Needed: 400 a year of an enclosure for the slip ring at the hub of an outdoor cable reel. It stands in rain and is hosed down, and a fitter must be able to open it.

Positions are from the reel's axis on the outer face of the frame's plate, z outward.

- A bearing housing's spigot, 25.94 across, stands 4.5 proud of the plate, with an O-ring in it centred at z 2.
- The housing has four M4 threads at radius 20.5, on the diagonals.
- Slip ring: body 22 across, passing inward; flange underside at z 7, fixed by M3 screws at (0, ±17.5). It stands 11 above that level, and its wires need 6 more.
- Two M12 x 1 cable sockets with 15 mm flanges, reaching 10 behind them, face +x.
- Bolt heads limit the box to y ±34, the plate to x ±38. Everything stays below z 57.

Water is the main threat, so the box is one piece with a single lid joint. I mill it on five axes from a block of aluminium 6061-T6, in two set-ups, and paint it with the spigot's bore, the lid groove and all threads masked: the spigot has only 0.06 of play, which a coat of paint would fill.

It measures 62 x 58 x 26. The floor is 7 mm, which puts the slip ring's flange at its height. From below, a 26 mm bore 4.8 deep takes the spigot and its O-ring, with a chamfer to lead the ring in. The M3 holes end 1.7 mm short of the underside, so they cannot leak. The four M4 holes go through and need sealing washers.

The walls are 4.5 mm: room for a lid groove 2 wide with 1.25 on each side, and thread enough for the sockets. These sit at y ±10, so their flanges clear by 5. Their threads go through the wall, and a parallel thread under a plain metal flange leaks, so the sockets are screwed in with a non-hardening thread sealant. A fitter can still unscrew them, and puts on fresh sealant when they go back.

The room's corners have an 11 mm radius. That leaves solid corners for the M2.5 lid screws, outside the seal. Two shallow grooves run round the foot.

The part in FreeCAD (millimetres):

```python
"""Hub box."""

import math
import FreeCAD as App
import Part
from FreeCAD import Vector

PITCH = {1.6: 0.35, 2: 0.4, 2.5: 0.45, 3: 0.5, 4: 0.7, 5: 0.8, 6: 1, 8: 1.25, 10: 1.5}  # ISO 261 coarse
CLEAR = {1.6: 1.8, 2: 2.2, 2.5: 2.7, 3: 3.4, 4: 4.5, 5: 5.5, 6: 6.6}  # ISO 273
UP = Vector(0, 0, 1)
DOWN = Vector(0, 0, -1)
LEAD_IN = 0.3
CORD_GROOVE = (2, 1.15)


def sin(angle):
    return math.sin(math.radians(angle))


def cos(angle):
    return math.cos(math.radians(angle))


def polar(radius, angle):
    return (radius * cos(angle), radius * sin(angle))


def ring_of(radius, count, start=0):
    return [polar(radius, start + k * 360 / count) for k in range(count)]


def corners(x, y):
    return [(x, y), (-x, y), (-x, -y), (x, -y)]


def oblong(width, height, radius, z, high):
    """A block with rounded upright edges, centred on the z axis."""
    block = Part.makeBox(width, height, high, Vector(-width / 2, -height / 2, z))
    upright = [e for e in block.Edges if e.BoundBox.XLength < 0.001 and e.BoundBox.YLength < 0.001]
    return block.makeFillet(radius, upright)


def wider(size, more):
    """The width, height and corner radius of an oblong so much further out."""
    return (size[0] + 2 * more, size[1] + 2 * more, size[2] + more)


def bore(d, depth, at, way=DOWN):
    """A flat-bottomed hole, from its place along way."""
    return Part.makeCylinder(d / 2, depth, at, way)


def tapped(d, depth, at):
    """A blind thread, with three pitches of tap drill under it."""
    core = Part.makeCylinder((d - PITCH[d]) / 2, 3 * PITCH[d], at + DOWN * depth, DOWN)
    return bore(d, depth, at).fuse(core)


def lead_in(d, at, way=DOWN):
    """A chamfer at the mouth of a bore."""
    return Part.makeCone(d / 2 + LEAD_IN, d / 2, LEAD_IN, at, way)


HOUSING_SCREW_R = 20.5
HUB_PILOT = 26
HOUSING_SCREWS = ring_of(HOUSING_SCREW_R, 4, 45)
BOX_SIZE = (62, 58)
BOX_HIGH = 26
BOX_FLOOR = 7
BOX_WALL = 4.5
BOX_SCREWS, BOX_SOCKET_Z, BOX_SOCKETS = corners(28, 26), 15, (-10, 10)  # where the two sockets sit along y
BOX_ROOM = (BOX_SIZE[0] - 2 * BOX_WALL, BOX_SIZE[1] - 2 * BOX_WALL, 11)
HUB_RING_D = 22
HUB_RING_SCREWS = [(0, -17.5), (0, 17.5)]
HUB_RING_THREAD = 3.8
BOX_PILOT = 4.8
BOX_GROOVES, BOX_GROOVE = (2.5, 5.5), (1.2, 0.6)  # the ribbed band round the box's foot: where each groove starts, its width and its depth


def rim_groove(room, top):
    """The groove of a lid's O-ring, in the middle of the wall round a room."""
    width, depth = CORD_GROOVE
    outer = oblong(*wider(room, (BOX_WALL + width) / 2), top - depth, depth)
    inner = oblong(*wider(room, (BOX_WALL - width) / 2), top - depth, depth)
    return outer.cut(inner)


part = oblong(*BOX_SIZE, 2, 0, BOX_HIGH)
for z in BOX_GROOVES:
    outer = oblong(*wider((*BOX_SIZE, 2), 1), z, BOX_GROOVE[0])
    inner = oblong(*wider((*BOX_SIZE, 2), -BOX_GROOVE[1]), z, BOX_GROOVE[0])
    part = part.cut(outer.cut(inner))
part = part.cut(oblong(*BOX_ROOM, BOX_FLOOR, BOX_HIGH))
part = part.cut(rim_groove(BOX_ROOM, BOX_HIGH))
for holes, d in (([(0, 0)], HUB_RING_D + 0.2), (HOUSING_SCREWS, CLEAR[4])):
    for x, y in holes:
        part = part.cut(bore(d, BOX_FLOOR, Vector(x, y, BOX_FLOOR)))
part = part.cut(bore(HUB_PILOT, BOX_PILOT, Vector(0, 0, 0), UP))
part = part.cut(lead_in(HUB_PILOT, Vector(0, 0, 0), UP))
for x, y in HUB_RING_SCREWS:
    part = part.cut(tapped(3, HUB_RING_THREAD, Vector(x, y, BOX_FLOOR)))
for x, y in BOX_SCREWS:
    part = part.cut(tapped(2.5, 6, Vector(x, y, BOX_HIGH)))
for y in BOX_SOCKETS:
    # M12 x 1, right through: the sockets go in with thread sealant
    part = part.cut(bore(12, BOX_WALL + 2, Vector(BOX_SIZE[0] / 2, y, BOX_SOCKET_Z), Vector(-1, 0, 0)))

result = part.removeSplitter()
Part.show(result)
```
